This cover closes the rear end of an outdoor electric cart and must come off for work on the drive motors. It lies on the frame's two rear posts, whose centre lines are 221 mm to each side of the middle. Each post is drilled for 4.2 mm tapping screws 90 mm above and below mid-height. The cart is 470 mm wide over its side skirts, whose 1.5 mm edges end level with the frame's rear face and should not stay exposed. The frame is 283 mm high, under a deck that projects over it by 1.5 mm. It meets spray and the odd kick; ten a year.

Nothing here asks for depth, so the cover is one flat piece of 1.5 mm S235, laser-cut and powder-coated. It is 470 mm wide, the full width over the skirts, so it hides their rear edges, but for the top 1 mm under the deck, and leaves no slot for fingers at the corners. At 282 mm high it stops 1 mm short of the deck, and its 1.5 mm thickness ends flush with the deck's rear edge. The frame's full 283 mm would leave no gap under the deck: the powder on both takes some 0.15 mm, the holes let the panel drop by only 0.3 mm, and a weld error of a few tenths then keeps the screws out. The gap is taken off the top edge alone, so the holes lie 51.5 and 231.5 mm above the bottom edge; the frame's rear cross rail lies behind the gap.

Four 4.8 mm holes at ±221 and ±90 mm from the middle of the frame give the 4.2 mm screws 0.6 mm of play for the welded frame's errors. Four screws are few enough to undo for a look at the motors. The corners have a 1 mm radius.

The part in CadQuery (millimetres):

```python
"""Rear panel."""

import cadquery as cq

SIDES = (1, -1)
CLEAR_42 = 4.8
CART_W = 470
SKIRT_Z = 165
DECK_Z = 450
SKIN = 1.5
DECK_T = 2
TUBE = 25
FRAME_X, FRAME_TOP = CART_W / 2 - SKIN, DECK_Z - DECK_T
RAIL_X = FRAME_X - TUBE / 2
TOP_GAP = 1  # under the deck, for powder and weld errors
PANEL_H = FRAME_TOP - SKIRT_Z - TOP_GAP
REAR_SCREW_PITCH = 180
REAR_HOLES = [(side * RAIL_X, k * REAR_SCREW_PITCH / 2 + TOP_GAP / 2) for side in SIDES for k in SIDES]  # from the panel's own middle


# y = 0 is the frame's mid-height
result = (
    cq.Workplane("XY")
    .box(CART_W, PANEL_H, SKIN, centered=(True, True, False))
    .edges("|Z")
    .fillet(1)
    .faces(">Z")
    .workplane(origin=(0, 0, 0))
    .pushPoints(REAR_HOLES)
    .hole(CLEAR_42)
    .translate((0, -TOP_GAP / 2, 0))
)
```
